- Cross member that joins the two drive modules of a walk-behind sprayer. Positions are from its middle.
- Each module slides on it by a sleeve, 120 mm long with a 35.6 mm square bore. The sleeve's centre moves between 256 and 515 mm out.
- A 30 mm square tube slides out of each end for wider settings. A 6 mm spring pin, lying fore and aft at 390 mm, stops it.
- With the sleeve at 515 mm, a 4.8 mm plate on that inner tube closes the last of the sleeve's length, up to 575 mm.
- A 30 mm square bar is welded to the rear at the middle, and two 25 mm tubes to the front at 183 mm each side.
- Peak drive twists each half with 430 N m.
- Wet outdoor work; 25 a year.

The sleeves and the inner tubes leave room for a 35 mm square tube with a 2 mm wall. That gives 0.3 mm a side in the sleeve and 0.5 mm a side round the 30 mm tube. The twist makes 430,000 / (2 x 2 x 1,081) = 99 MPa of shear in the plain wall. The pin holes and the 5 mm vent hole raise that locally, to a stress of about 4 x 99 = 396 MPa at their edges, so I take S355. Its yield is 355 MPa, so a small spot at each edge still gives at full peak. The rest of the drilled wall, at 99 x 33 / 27 = 121 MPa of shear, stays under its limit of 205 MPa.

The length follows from the plate: 575 less 4.8 leaves 570.2 mm each way, or 1,140.5 mm in all. It is a straight saw cut at both ends.

A drill jig places the two 6 mm pin holes through both walls at 390 mm. They lie near mid-height, out of the way of bending from vertical loads. One 5 mm hole in the underside, 60 mm off the middle, vents the tube and drains it. Powder coat follows after welding.

CAD program (CadQuery, mm):

```python
"""Crossbar."""

import cadquery as cq

LUG = 4.76
TUBE_35 = (35, 2, 4)
HALF_TRACK = 515
SLEEVE_L = 120
BAR_HALF = HALF_TRACK + SLEEVE_L / 2 - LUG
STOP_PIN_D = 6
STOP_PIN_Y = 390


def square_tube(section, start, end):
    """Tube along x."""
    side, wall, r = section
    inside = side - 2 * wall
    plane = cq.Workplane("YZ", origin=(start, 0, 0))
    outer = plane.rect(side, side).extrude(end - start).edges("|X").fillet(r)
    bore = plane.rect(inside, inside).extrude(end - start).edges("|X").fillet(r - wall)
    return outer.cut(bore)


def make_crossbar():
    vent = cq.Workplane("XY").pushPoints([(-60, 0)]).circle(5 / 2).extrude(-40)  # vent and drain
    stop_pins = (
        cq.Workplane("XZ")
        .pushPoints([(-STOP_PIN_Y, 0), (STOP_PIN_Y, 0)])
        .circle(STOP_PIN_D / 2)
        .extrude(40, both=True)
    )
    return square_tube(TUBE_35, -BAR_HALF, BAR_HALF).cut(vent).cut(stop_pins)


result = make_crossbar()
```
